This piece closes the underside of the left wing of a 23 kg UAV next to the fuselage. Together with the upper skin it makes a box of about 13,500 mm² that carries up to 55 N·m of twist from the boom to the root.

Datum: leading edge and root face; chord 421. The underside is flat from 30% of the chord aft and curves up 13 to the nose. A nose liner covers the first 9 round the nose and offers a rebate 0.95 deep behind it. Ribs stand at 0 to 6, 176 to 180 and 284 to 288 outboard. Spruce strips run spanwise at 14, 32, 45 and 58% of the chord. The rear spar lies 338 to 341 aft.

The boom's saddle fills 180 to 284 outboard from 104 aft, with front corners of 40 radius. The next skin begins on the middle of the outer rib. The frame is plywood and spruce, and stands in the sun. 24 a year.

Twist is shear in the skin: 55,000 / (2 × 13,500 × 0.8) = 2.5 MPa. Birch aircraft plywood of 0.8 and 0.15 of glue fill the liner's rebate. Its grain lies at 45 degrees, along the pull and push that shear makes, and it grows with heat as the wooden frame does.

The blank is laser-cut and rolled over a form. That works because the surface curves only round the nose.

- **Front edge:** 0.4 behind the liner's exposed nose.
- **Rear edge:** 348 aft, so that the whole rear spar is covered.
- **Root edge:** 0.6 short of the root face.
- **Outboard:** behind the saddle's front the skin stops 0.3 short of the saddle. Ahead of it a tongue runs on to the middle of the outer rib, so that both skins have about 2 mm of rib to glue to.

It is bonded all over the frame and painted.

CAD program (CadQuery, mm):

```python
"""Left lower root skin, drawn in its place on the aircraft: X runs aft, Y to the right wing, Z up.
The leading edge lies at x = 632, the root face at y = -168 and the flat underside at z = 607."""

import math
import cadquery as cq

BOND = 0.15  # glue line
SEAM = 0.4  # gap round hatches and panels
CLARK_Y = [(0, 3.5), (1.25, 1.93), (5, 0.93), (10, 0.42), (20, 0.03), (30, 0)]  # underside, flat from the last station aft
WING_Z, NOSE_Z, ROOT_LE, WING_TE = 607, 620, 632, 1053
ROOT_Y, KINK_Y = 168, 456
SKIN, SKIN_END = 0.8, 980  # birch aircraft plywood with its grain at 45 degrees; it grows with heat as the frame does
NOSE_CAP, SKIN_JOINT = 9, (762, KINK_Y - 2)  # how far round the nose the liner shows; root and outer skins butt on a saddle rib
BOOM_Y = 400
SADDLE_X, SADDLE_HALF, SADDLE_CORNER, SADDLE_END = 736, 52, 40, 1090


def wing_points(inset=0.0):
    """Lower (x, z) from the nose aft to the start of the flat."""
    chord, line = WING_TE - ROOT_LE, []
    for station, height in CLARK_Y:
        u = station / 100
        z = height * chord / 100 + (NOSE_Z - WING_Z - 0.035 * chord) * max(1 - u / 0.3, 0) ** 2
        line.append(cq.Vector(ROOT_LE + chord * (0.985 * u + 0.015 * math.sqrt(u)), WING_Z + z))
    ways = [
        cq.Vector(0, -1),
        *((b - p).normalized() + (p - a).normalized() for a, p, b in zip(line, line[1:], line[2:])),
        cq.Vector(1, 0),
    ]
    return [p + cq.Vector(-w.y, w.x).normalized() * inset for p, w in zip(line, ways)]


def wing_nose(inset=0.0):
    """The lower nose curve."""
    chord, lower = WING_TE - ROOT_LE, wing_points(inset)
    steps = [math.sqrt(station / 100) for station, _ in CLARK_Y]
    ways = [
        (lower[1] - lower[0]) * (1 / steps[1]) - cq.Vector(0.11 * chord, 0),
        cq.Vector(2 * steps[-1] * chord, 0),
    ]
    return cq.Workplane("XZ", origin=(0, 2 - ROOT_Y, 0)).spline(
        lower, tangents=ways, parameters=steps, scale=False
    )


def wing_body(inset=0.0):
    """The wing root below the parting plane of the skins."""
    return (
        wing_nose(inset)
        .lineTo(WING_TE, WING_Z + inset)
        .lineTo(WING_TE, NOSE_Z)
        .close()
        .extrude(KINK_Y - ROOT_Y + 2)
    )


def nose_zone(round_nose):
    """What lies ahead of a square cut through the skin, so far round the nose."""
    nose = wing_nose().val()
    at = nose.positionAt(round_nose / nose.Length())
    way = nose.tangentAt(round_nose / nose.Length())
    across = cq.Vector(-way.z, 0, way.x)
    inner, outer = at + across * 2.5, at - across * 4
    return (
        cq.Workplane("XZ")
        .polyline([
            (inner.x, inner.z),
            (outer.x, outer.z),
            (ROOT_LE - 5, outer.z),
            (ROOT_LE - 5, NOSE_Z + 5),
            (inner.x, NOSE_Z + 5),
        ])
        .close()
        .extrude(KINK_Y + 5)
    )


def saddle(by=0.0):
    """The opening for the boom saddle."""
    return (
        cq.Workplane("XY", origin=(SADDLE_X - by, -BOOM_Y - SADDLE_HALF - by, 500))
        .box(SADDLE_END + 20 - SADDLE_X + by, 2 * (SADDLE_HALF + by), 200, centered=False)
        .edges("|Z and <X")
        .fillet(SADDLE_CORNER + by)
    )


x, y = SKIN_JOINT[0] - BOND / 2, SKIN_JOINT[1] - BOND / 2
end = ROOT_Y + 0.6
border = (
    cq.Workplane("XY", origin=(0, 0, 500))
    .polyline([(0, -y), (x, -y), (x, -BOOM_Y), (SKIN_END, -BOOM_Y), (SKIN_END, -end), (0, -end)])
    .close()
    .extrude(200)
)

result = (
    wing_body()
    .cut(wing_body(SKIN))
    .cut(nose_zone(NOSE_CAP + SEAM))
    .intersect(border)
    .cut(saddle(0.3))
)
```
